The pointer of a hardness tester's dial sits on an arbor that makes up to 6.5 turns, driven by a 94-tooth wheel 15.6 mm away, and itself drives a 70-tooth counter wheel 12 mm away on the other side. From the front plate's rear face, both rims lie 1 to 2.5 mm to the rear (module 0.3, 20°, shifted -0.4) and the rear plate begins at 10 mm; to the front come 3 mm of plate, 3 mm of dial case with a 3 mm hole, and the pointer's slit collet, whose 1.2 mm bore begins at 4.8 mm. Both plates are 3 mm thick and have 1.6 mm pivot holes, and 0.2 mm of end float is wanted; tooth forces stay within about 0.1 N, a point on the scale is only 3.6°, and 1,000 a year are planned.

Both centre distances give the same number of leaves: 2 × 15.6 / 0.3 - 94 = 10, and 2 × 12 / 0.3 - 70 = 10. One set of leaves can therefore mesh with both wheels. They are shifted outward by 0.4 module, which matches the wheels and almost avoids undercut.

The wheels touch only 1.5 mm of the leaves, yet these run the full 9.8 mm between the pivots. Their root is 2.49 mm across and the pivots are 1.56 mm, so the hob runs out freely at both ends and no neck is needed. The ends of the leaves serve as shoulders and leave 0.2 mm of float between the plates.

The front pivot goes on into the case's hole, to 4.8 mm. There it steps down to 1.22 mm for 1.25 mm, where the collet is pressed on; the step sets the pointer's height. Thin pivots keep friction low. Stainless steel keeps them free of rust, and they are polished.

CAD program (build123d, mm):

```python
"""Centre pinion. Carries the pointer; the rack wheel drives it, and it drives the counter wheel.

z points to the front; the front plate's rear face is at z = 4.
"""

from math import acos, cos, degrees, pi, radians, sin, tan
from build123d import *

RUN = 0.04
PRESS = 0.02
FLOAT = 0.2
BREAK = 0.5
DIAL_MODULE = 0.3
LEAVES = 10
LEAF_SHIFT = 0.4
DIAL_BACKLASH = 0.015
CASE_FLOOR = 7
POINTER_H = 11.8
COLLET = (2, 2.5)
COLLET_FLANGE = (2.4, 0.5)
COLLET_Z = -COLLET[1] - COLLET_FLANGE[1]
MOVEMENT_T = 3
MOVEMENT_GAP = 10
PIVOT_D = 1.6
PIVOT_L = 2.5
HAND_BORE = 1.2
ARBOR_EDGE = 0.1
PRESSURE_ANGLE = 20
UP = (0, 0, 1)
SIDES = (1, -1)


def polar(r, angle, z=0):
    return Vector(r * cos(radians(angle)), r * sin(radians(angle)), z)


TRAIN_FRONT, TRAIN_BACK = CASE_FLOOR - MOVEMENT_T, CASE_FLOOR - MOVEMENT_T - MOVEMENT_GAP
ARBOR_FRONT = TRAIN_FRONT - FLOAT / 2
ARBOR_BACK = TRAIN_BACK + FLOAT / 2


def outline(corners, plane=Plane.XY):
    """A closed sketch through (u, v) or (u, v, corner radius)."""
    with BuildSketch(plane) as sketch:
        points = [tuple(c)[:2] for c in corners]
        area = sum(a[0] * b[1] - b[0] * a[1] for a, b in zip(points, points[1:] + points[:1]))
        Polygon(*(points if area > 0 else points[::-1]), align=None)
        for u, v, *radius in corners:
            if radius and radius[0]:
                fillet(sketch.vertices().sort_by_distance((u, v, 0))[0], radius[0])
    return sketch.sketch


def turn(corners, mode=Mode.ADD):
    """Revolves a half section of (radius, z) about z."""
    revolve(outline(corners, Plane.XZ), Axis.Z, mode=mode)


def turn_steps(*steps, z=0, bore=0, edge=BREAK):
    """A turned body of (diameter, length) steps from z upward, with its outer corners chamfered."""
    corners = [(bore / 2, z)]
    for k, (d, length) in enumerate(steps):
        below, above = steps[k - 1][0] if k else bore, steps[k + 1][0] if k + 1 < len(steps) else bore
        first, last = min(edge, (d - below) / 5), min(edge, (d - above) / 5)
        corners += [(d / 2 - first, z), (d / 2, z + first)] if first > 0 else [(d / 2, z)]
        z += length
        corners += [(d / 2, z - last), (d / 2 - last, z)] if last > 0 else [(d / 2, z)]
    turn([*corners, (bore / 2, z)])


def gear_outline(module, teeth, backlash, z, shift=0):
    """Involute teeth, one of them on +x; under the base circle the flanks are radial."""
    pitch, slope = module * teeth / 2, radians(PRESSURE_ANGLE)
    base, root, tip = pitch * cos(slope), pitch + (shift - 1.25) * module, pitch + (shift + 1) * module
    thick, foot = module * (pi / 2 + 2 * shift * tan(slope)) - backlash, max(base, root)

    def half_tooth(r):
        roll = acos(base / max(r, base))
        return degrees(thick / (2 * pitch) + tan(slope) - slope - tan(roll) + roll)

    with BuildLine() as tooth:
        for s in SIDES:
            ThreePointArc(*(polar(r, s * half_tooth(r)) for r in (foot, (foot + tip) / 2, tip)))
            if root < base:
                Line(*(polar(r, s * half_tooth(r)) for r in (root, base)))
        CenterArc((0, 0), tip, -half_tooth(tip), 2 * half_tooth(tip))
        CenterArc((0, 0), root, half_tooth(root), 360 / teeth - 2 * half_tooth(root))
    with BuildSketch(Plane.XY.offset(z)) as sketch:
        make_face([edge.rotate(Axis.Z, k * 360 / teeth) for k in range(teeth) for edge in tooth.edges()])
    return sketch.sketch


def hand_seat(pointer_h):
    """The steps of a front pivot that goes on through the case, to a pointer's collet."""
    return (PIVOT_D - RUN, pointer_h + COLLET_Z - ARBOR_FRONT), (HAND_BORE + PRESS, COLLET[1] / 2)


def leaves(start, length):
    extrude(gear_outline(DIAL_MODULE, LEAVES, DIAL_BACKLASH, start, LEAF_SHIFT), amount=length, dir=UP)


length = ARBOR_FRONT - ARBOR_BACK
with BuildPart() as pinion:
    turn_steps((PIVOT_D - RUN, PIVOT_L + length), *hand_seat(POINTER_H), z=ARBOR_BACK - PIVOT_L, edge=ARBOR_EDGE)
    leaves(ARBOR_BACK, length)

result = pinion.part
```
